A vibratory feeder is shaken by three upright beams. Each carries a piezo ceramic on both faces, which bend it to and fro. Measure y up the beam from the middle of its lower screws.

- Lower end: a seat with two M10 threads, 36 mm apart, at y = 0.
- Upper end: a leaf spring with two 11 mm holes, 36 mm apart, at y = 81.
- A clamping bar 68 mm wide and 24 mm long is centred on each pair.
- Each face takes an insulating sheet 68 × 53 × 0.5 mm, centred at y = 40.5, and on it a ceramic 62 × 48 × 1.4 mm, both bonded rigidly.
- Load: 900 N each way, square to the faces, acting at y = 112, about 100 times a second for years.
- The ceramic (modulus 60,000 N/mm²) may see 25 N/mm² at most.
- Dry, 0–40 °C. 360 a year.

The ceramic's limit sets the thickness. At its lower edge, y = 16.5, the moment is 900 × 95.5 = 86,000 N mm. A plate 68 wide and 10.5 thick, with what is bonded to it, has a bending stiffness of about 1.83 × 10⁹ N mm². The ceramic's outer face, 7.15 mm from the middle, then sees 60,000 × 86,000 × 7.15 / 1.83 × 10⁹ = about 20 N/mm². At 9 mm the ceramic would see some 27, over its limit.

I saw the plate from flat bar of 42CrMo4, drill it in a jig, and harden and temper it for the endless bending. Across the lower holes only 46 mm of width is left, and the stress there is still about 120 N/mm². Both faces are then ground flat, so that the bond under the brittle ceramics is thin and even.

The plate is 105 mm long: 12 mm beyond the centres of each pair of 11 mm holes, flush with the clamping bars. Between the bars 57 mm stays free, which leaves 2 mm at each end of the insulating sheet.

The part in FreeCAD (millimetres):

```python
"""Resonator plate."""

import FreeCAD as App
import Part
from FreeCAD import Vector

CLEARANCE = {4: 4.5, 5: 5.5, 8: 9, 10: 11}  # ISO 273 medium
SPRING_W, SPRING_END, SPRING_HOLE_PITCH = 68, 12, 36
RESONATOR_SPAN = 81
RESONATOR_T = 10.5
thickness = RESONATOR_T
span = RESONATOR_SPAN
hole = CLEARANCE[10]

bar = Part.makeBox(SPRING_W, span + 2 * SPRING_END, thickness,
                   Vector(-SPRING_W / 2, -SPRING_END, 0))
holes = [
    Part.makeCylinder(hole / 2, thickness, Vector(x, y, 0))
    for x in (-SPRING_HOLE_PITCH / 2, SPRING_HOLE_PITCH / 2)
    for y in (0, span)
]

result = bar.cut(holes)
Part.show(result)
```
